The front cover of a robot's base needs a lid on each side of a separate middle piece. This is that side lid; we fit two per machine, left and right, so 200 a year.

x runs forward from the machine's middle, y sideways from the centreline. The cover's upright skin is 1.5 mm sheet. It follows the side at y = 285, a 45° corner from (320, 285) to (380, 225), and the front at x = 380, with bends of 13.5 outside radius. The lid closes it at the top, flush with its outside. The middle piece ends at y = 70. The fixed floor behind ends at x = 284, and the cover must pull off forward.

An M4 thread in the chassis lies beneath at (315, 102.8). A light 9.5 wide stands in the middle of the corner and reaches 17.9 inward from the face. A scanner looks across just above, so nothing may stand up except a low screw head.

With a scanner looking across it, the lid stays flat: no bends, no ribs. It is laser cut from 1.52 mm DC01, like the skin it is stitch welded to, and powder coated with it. The skin's corner makes the assembly stiff, and the chassis carries the lid at the screw.

The outline follows the skin's outer face, including the 13.5 mm corner radii, so the weld can be ground flush. It starts at x = 286, 2 mm ahead of the fixed floor, and at y = 70.6, which leaves a 0.6 mm seam to the middle piece.

A slot 10.5 mm wide and 18 deep takes the light, with 0.5 to spare on each side. One 4.5 mm hole takes the M4 screw.

Since the piece is flat and has no countersink, turning it over makes the opposite hand. One cutting file covers all 200.

The model, in FreeCAD:

```python
"""Front top. The lid on one side of the hatch, which is the cover's middle piece. Drawn on the -y side, with its underside at z = 0."""

import FreeCAD as App
import Part
from FreeCAD import Vector

SPAR = 9.53
SHEET = 1.52
CLEAR = {2.5: 2.9, 3: 3.4, 4: 4.5, 5: 5.5, 6: 6.6, 8: 9}
LENGTH = 760
WIDTH = 570
CORNER = 60
END, SIDE, SEAM_X = LENGTH / 2, WIDTH / 2, 285
BASE_BEND = 12
SPAR_Y = 98
LID_SCREW = (315, -(SPAR_Y + SPAR / 2))
FRONT_LIGHT_REACH = 18
NOSE_HATCH, NOSE_SEAM = 70, 0.6
Z = Vector(0, 0, 1)

# The lid, from the hatch seam to the side
start_x = SEAM_X + 1
seam_y = -(NOSE_HATCH + NOSE_SEAM)
bends = [(END - CORNER, -SIDE), (END, CORNER - SIDE)]
corners = [(start_x, -SIDE)] + bends + [(END, seam_y), (start_x, seam_y)]
points = [Vector(x, y, 0) for x, y in corners]
top = Part.Face(Part.makePolygon(points + points[:1])).extrude(Z * SHEET)

# The bends at both ends of the corner face
middles = [Vector(x, y, SHEET / 2) for x, y in bends]
bend_edges = [e for e in top.Edges if any(e.CenterOfMass.distanceToPoint(m) < 0.01 for m in middles)]
top = top.makeFillet(BASE_BEND + SHEET, bend_edges)

# The screw hole
hole = Part.makeCylinder(CLEAR[4] / 2, SHEET + 2, Vector(*LID_SCREW, -1))

# The light slot, square to the middle of the corner face
room = 0.5
slot_width = SPAR + 2 * room
slot = Part.makeBox(FRONT_LIGHT_REACH + 1, slot_width, SHEET + 2, Vector(-FRONT_LIGHT_REACH, -slot_width / 2, -1))
place = App.Placement(Vector(END - CORNER / 2, CORNER / 2 - SIDE, 0), App.Rotation(Z, -45))
slot = slot.transformed(place.toMatrix())

result = top.cut(hole).cut(slot)
Part.show(result)
```
